Users of an underwater drone pull the microSD card out through this port, in the dry; under water a screw cap closes it, down to 100 m. 3,000 a year.

Heights in mm, outward from the flat on the housing.

- Housing: hole M20 × 1 in the flat; an O-ring, 22 × 1.5, seals on the flat.
- Cap, 26 across: mouth at 9, smooth bore 24 up to 14.2, thread M22 × 1 from 14.2 to 20, stop at 22. Its O-ring is 21 × 1.5.
- Card board, 1 thick, on the port's axis: shoulders 18.4 wide stop at −4; from there a leg 15.6 wide reaches out to 20.6 and carries the card's socket.
- Card: 11 wide, 1 thick, centred 1.2 off the axis on the socket's side. Its end stands at 24.8.

The port must be tightened with a spanner. Wet hands and salt are normal.

Wet hands bring salt water to the open port, and its outside stays in the sea, so I choose 316 and turn it from bar.

The inner end screws into the housing. The O-ring is stretched over a 22.4 mm step, 1.15 mm deep, where the collar squeezes it by 23%. Two flats, 24 mm apart, take the spanner.

The cap's O-ring sits in a groove behind the outer thread and slides into the cap's smooth bore, so it never crosses a thread in use. It too is squeezed by 23%.

The 16.5 mm bore passes the board's leg but not its shoulders. A slot 3 mm deep and 1.2 mm wide across the inner end takes them and sets the board's depth and angle.

The outer end is shut by a 1.2 mm wall with a slit. An open bore would let a card slip past the socket into the housing. The slit is 12.4 × 1.3 mm with round ends, which leaves 11.1 mm straight for the 11 mm card. A 0.4 mm chamfer leads it in.

The part in CadQuery (millimetres):

```python
"""Card port."""

import cadquery as cq

GLAND = 1.15  # depth of the seat of a 1.5 O-ring
CARD_BORE = 16.5
CARD_THREADS = (20, 22)
CARD_PORT_L = 22
CARD_CAP_D = 26
CARD_FACE_T, CARD_SLIT, CARD_SLIT_Y, CARD_LEAD_IN = 1.2, (12.4, 1.3), -1.2, 0.4  # the port's end is shut but for a slit for the microSD card, 11 x 1
CARD_SEAL_SEAT = 22.4
CARD_CAP_BORE = 24
CARD_GROOVE = (9.9, 12.1)
CARD_BOARD = (15.6, 18.4, 24.6, 35.6, 1)  # leg's width, head's width, leg's length, length, thickness
SIDES = (1, -1)

CARD_SLOT_DEPTH = 3
CARD_FLATS = (24, 3, 8.5)
IN_R, OUT_R, SEAL_R = CARD_THREADS[0] / 2, CARD_THREADS[1] / 2, CARD_CAP_BORE / 2
CARD_PORT_IN = [(CARD_BORE / 2, -7), (IN_R - 0.7, -7), (IN_R, -6.3), (IN_R, -1.6), (IN_R - 0.7, -1.6), (IN_R - 0.7, 0), (CARD_SEAL_SEAT / 2, 0), (CARD_SEAL_SEAT / 2, GLAND), (CARD_CAP_D / 2, GLAND)]
CARD_PORT_OUT = [(CARD_CAP_D / 2, CARD_FLATS[2]), (SEAL_R - 0.05, CARD_FLATS[2]), (SEAL_R - 0.05, CARD_GROOVE[0]), (SEAL_R - GLAND, CARD_GROOVE[0]), (SEAL_R - GLAND, CARD_GROOVE[1]),
                 (SEAL_R - 0.05, CARD_GROOVE[1]), (SEAL_R - 0.05, 13.2), (SEAL_R - 0.45, 13.6), (OUT_R - 0.7, 13.6), (OUT_R - 0.7, 15.6), (OUT_R, 15.6), (OUT_R, CARD_PORT_L - 0.6), (OUT_R - 0.6, CARD_PORT_L)]
CARD_PORT = CARD_PORT_IN + CARD_PORT_OUT + [(0, CARD_PORT_L), (0, CARD_PORT_L - CARD_FACE_T), (CARD_BORE / 2, CARD_PORT_L - CARD_FACE_T)]

across, z0, z1 = CARD_FLATS
slot = (  # takes the card board's shoulders
    cq.Workplane("XY", origin=(0, 0, CARD_PORT[0][1] + CARD_SLOT_DEPTH))
    .rect(30, CARD_BOARD[4] + 0.2)
    .extrude(-5)
)
flats = (
    cq.Workplane("XY", origin=(0, 0, z0))
    .pushPoints([(s * (across / 2 + 2), 0) for s in SIDES])
    .rect(4, 20)
    .extrude(z1 - z0 + 0.5)
)
slit = (
    cq.Workplane("XY", origin=(0, CARD_SLIT_Y, CARD_PORT_L))
    .slot2D(*CARD_SLIT)
    .extrude(-CARD_FACE_T - 1)
)
slit_rim = cq.selectors.BoxSelector(
    (-CARD_SLIT[0] / 2 - 0.5, CARD_SLIT_Y - CARD_SLIT[1] / 2 - 0.5, CARD_PORT_L - 0.1),
    (CARD_SLIT[0] / 2 + 0.5, CARD_SLIT_Y + CARD_SLIT[1] / 2 + 0.5, CARD_PORT_L + 0.1),
    boundingbox=True,
)

port = (
    cq.Workplane("XZ")
    .polyline(CARD_PORT)
    .close()
    .revolve(360, (0, 0, 0), (0, 1, 0))
    .cut(slot)
    .cut(flats)
    .cut(slit)
    .edges(slit_rim)
    .chamfer(CARD_LEAD_IN)
)

result = port
```
